Current for a spinning governor has to cross from a fixed brush to the rotor. Design the ring that the brush runs on. There are two per motor, 600 a year.

The ring sits on an insulating hub, on a seat 9.96 mm across. Measured along the shaft, the two brushes' centres are 3.7 mm apart, and the hub has a land 0.7 mm wide and 11.4 mm across midway between them. The brushes are copper-graphite, 1.92 mm wide along the shaft, and their ends are shaped to a 6 mm radius. Each presses with 0.35 N.

A 0.5 mm wire comes up a groove in the hub and must be joined to the ring from inside. The shaft turns at 6,000 rpm; the ring carries 0.59 A, or 2.1 A when the motor stalls. The air is dry and the brushes leave dust.

Copper suits the copper-graphite brush and takes solder, so the wire can be joined to the bore. The ring is turned, with track and bore cut in one holding so that the track is true to the bore. The play on the hub can still set the ring 0.02 mm off centre. To follow that at 6,000 rpm, a brush of about 0.1 g needs 0.0001 × 0.00002 × 628² = 0.0008 N, far less than the 0.35 N that presses it, so this play does not make it bounce.

The track is 12 mm across to match the brush's 6 mm radius, and its surface speed is π × 0.012 × 100 = 3.8 m/s. A 10 mm bore slides on the hub with 0.04 mm of play, which is the room for glue. That leaves a 1 mm wall to wear.

The width is 3 mm: the 3.7 mm brush pitch less the 0.7 mm land. The brush then has 0.54 mm of track to spare on each side. The track stands 0.3 mm above the land, so a brush never touches the hub. Both ends of the bore have a 0.2 mm chamfer.

CAD program (build123d, mm):

```python
"""Slip ring."""

from math import hypot
from build123d import *

FINE_EDGE = 0.2
TRACK_D = 12
RING_W = 3
RING_BORE = 10
SLIP_RING = ([(TRACK_D, 0), (TRACK_D, RING_W)], [(RING_BORE, 0, FINE_EDGE), (RING_BORE, RING_W, FINE_EDGE)])


def corners(profile):
    """The closed half section of a turned piece as (diameter, z), with its chamfers cut."""
    outside, inside = profile
    loop = [*outside, *(reversed(inside) if inside else [(0, outside[-1][1]), (0, outside[0][1])])]
    points = []
    for k, (d, z, *edge) in enumerate(loop):
        if not edge:
            points.append((d, z))
            continue
        for other_d, other_z, *_ in (loop[k - 1], loop[(k + 1) % len(loop)]):
            share = edge[0] / hypot((other_d - d) / 2, other_z - z)
            points.append((d + (other_d - d) * share, z + (other_z - z) * share))
    return points


def half_section(profile):
    with BuildSketch(Plane.XZ) as section:
        with BuildLine():
            Polyline([(d / 2, z) for d, z in corners(profile)], close=True)
        make_face()
    return section.sketch


profile = SLIP_RING

with BuildPart() as piece:
    revolve(half_section(profile), Axis.Z)

result = piece.part
```
